An 87 g drone lands on school desks, many times a day, on four of these. One sits under each motor.

- It plugs the lower end of the motor's socket: a bore of 7.2 mm at its mouth, 9.2 mm above the desk, narrowing to 7.0 mm at the motor's underside, 12.8 mm above the desk. The socket's lower rim is 10 mm across outside.
- Two leads, each 0.6 mm thick, come down out of the motor, bend inside the socket and leave through a slot 0.8 mm wide in its wall, which is open at the rim. The slot meets the bore on the side that faces the motor at the other end of the drone, on the same flank, and slants from there toward the body. The leads must not be crushed.
- Load: the whole drone coming down on one foot.
- It must not scratch or slide, must stay in when the drone is picked up, and goes in by hand without glue.
- Two million a year.

Not scratching, gripping the desk and staying in without glue all point to one soft piece, so the foot is injection moulded in TPE.

It is a cone, 9.6 mm across under the socket's rim and 7.5 mm at the sole, with the sole's edge rounded. Above it a spigot of 7.6 mm goes into the 7.2 mm bore. The 0.4 mm of squeeze holds it, and a chamfer starts it.

The spigot is 2.8 mm high and stops 0.8 mm short of the motor. The foot is hollow from the top down to a sole 1.6 mm thick. That gives the leads room to bend, lets the spigot yield as it goes in and softens the landing. A notch 4 mm wide in the spigot lets the leads out into the socket's slot. It must face the slot's mouth in the bore: turned 45° away, straight to the body, the spigot would pinch them.

One core forms the hollow and the spigot, and the cavity leaves past the sole, so the mould needs no slides. Two leaning flats, 50° to each side of the notch, show from outside where it faces.

CAD program (CadQuery, mm):

```python
"""Foot."""

import cadquery as cq

LEAD_IN = 0.3
SIDES = (1, -1)
SOCKET_BOTTOM = 9.2
FOOT_BORE = 7.2
FOOT_TOP_D, FOOT_SOLE_D, FOOT_FLAT = 9.6, 7.5, 3.1
FOOT_SPIGOT_H, FOOT_ROOM_D, FOOT_SOLE_T, FOOT_SQUEEZE = 2.8, 5.4, 1.6, 0.2


def make_foot():
    """+x points along the drone, to the motor at the other end of the same flank; the notch in the spigot lets the leads out there."""
    foot = cq.Workplane(obj=cq.Solid.makeCone(FOOT_SOLE_D / 2, FOOT_TOP_D / 2, SOCKET_BOTTOM))
    for s in SIDES:
        foot = foot.cut(
            cq.Workplane()
            .box(3, 10, 24, centered=(False, True, True))
            .rotate((0, 0, 0), (0, 1, 0), 9)
            .translate((FOOT_FLAT, 0, 0))
            .rotate((0, 0, 0), (0, 0, 1), s * 50)
        )
    foot = foot.faces("<Z").edges().fillet(0.7)

    spigot = (
        cq.Workplane(origin=(0, 0, SOCKET_BOTTOM))
        .circle(FOOT_BORE / 2 + FOOT_SQUEEZE)
        .extrude(FOOT_SPIGOT_H)
        .faces(">Z")
        .edges()
        .chamfer(LEAD_IN)
    )
    room = cq.Workplane(
        obj=cq.Solid.makeCone(
            FOOT_ROOM_D / 2 - 0.7,
            FOOT_ROOM_D / 2,
            SOCKET_BOTTOM + FOOT_SPIGOT_H - FOOT_SOLE_T,
            pnt=cq.Vector(0, 0, FOOT_SOLE_T),
        )
    )
    notch = cq.Workplane(origin=(0, 0, SOCKET_BOTTOM)).box(
        FOOT_BORE, 4, FOOT_SPIGOT_H, centered=(False, True, False)
    )
    return foot.union(spigot).cut(room).cut(notch)


result = make_foot()
```
